- A sunshade over a tracker's head that also carries a level instrument of 3 kg.
- Datum: head centre, x right, y rear, mm. The head is 130 × 156.
- It stands on four spacers, 6 above the head, with M5 screws at (±57.5, ±70.5).
- A Ø76 seat disc lies on top at (0, −20): M4 screws at (0, −45) and (0, 5), a 3 mm locating pin at (−28, −6).
- The instrument's M5 screws pass the seat at (±32.5, −20) and hold in this piece.
- A bubble level with an M4 stud stands at (−52, −12).
- Behind, a sliding shelf's leg passes at y = 90. At the sides, turning arms pass at x = ±82. The round flanges that carry them turn at x = ±67 to ±82, and their rims rise to 5 above the head.
- Full sun, rain, 300 a year.

As a sunshade the lid should overhang the head, and as a mount it should stay flat. A plain plate of 138 × 176 mm does both: it overhangs 4 mm at the sides and 10 mm at front and rear. That leaves 2 mm to the sliding shelf and 13 mm to the arms. The plate reaches 2 mm over the rims of the turning flanges and clears them by 1 mm in height, so its edges must stay flat, with no fold downward, and the spacers must not be shortened.

Strength is no issue: 30 N in the middle of a 141 mm span makes about 2 MPa. The thickness of 4.76 mm gives the M5 instrument screws nearly one diameter of thread, with no inserts.

5052 sheet stands weather well. The outline is laser-cut, and the small holes are drilled in a jig, since threads and the pin's press fit want round, true holes. Tumbling breaks its edges before it is painted white against the sun.

The part in FreeCAD (millimetres):

```python
"""Lid. Shades the head. The linkage that holds the tracker's shading ball shadows the seat: this takes the installer's level, and a pyranometer only while that whole linkage is off.

Origin: the head's centre, with z = 0 on the lid's underside."""

import FreeCAD as App
import Part
from FreeCAD import Vector
from math import cos, radians, sin

CLEAR = {2: 2.2, 3: 3.4, 4: 4.5, 5: 5.5, 6: 6.6, 8: 9, 10: 11}
PLATE = 4.76
CORNER_SCREWS = [(x * 57.5, y * 70.5) for x, y in ((1, 1), (-1, 1), (-1, -1), (1, -1))]
DOWEL_D = 3
DOWEL_PRESS = 0.02
LID_W = 138
LID_D = 176
LID_R = 3
SEAT_Y = -20
SEAT_SCREWS = 50
SEAT_PIN = (-28, 14)
SEAT_HOLES = 65
LEVEL_AT = (-52, -12)


def polar(r, angle):
    return r * cos(radians(angle)), r * sin(radians(angle))


def circle_of(pcd, count, start=0):
    return [polar(pcd / 2, start + 360 * k / count) for k in range(count)]


def drill(shape, points, d, depth):
    return shape.cut([Part.makeCylinder(d / 2, depth, Vector(x, y, PLATE - depth)) for x, y in points])


SEAT_FIXINGS = [(0, y * SEAT_SCREWS / 2) for y in (-1, 1)]


def on_lid(points):
    return [(x, y + SEAT_Y) for x, y in points]


lid = Part.makeBox(LID_W, LID_D, PLATE, Vector(-LID_W / 2, -LID_D / 2, 0))
lid = lid.makeFillet(LID_R, [e for e in lid.Edges if abs(e.Length - PLATE) < 1e-6])
lid = drill(lid, CORNER_SCREWS, CLEAR[5], PLATE)
lid = drill(lid, [LEVEL_AT, *on_lid(SEAT_FIXINGS)], 4, PLATE)
lid = drill(lid, on_lid(circle_of(SEAT_HOLES, 2)), 5, PLATE)
lid = drill(lid, on_lid([SEAT_PIN]), DOWEL_D - DOWEL_PRESS, PLATE)

result = lid
Part.show(result)
```
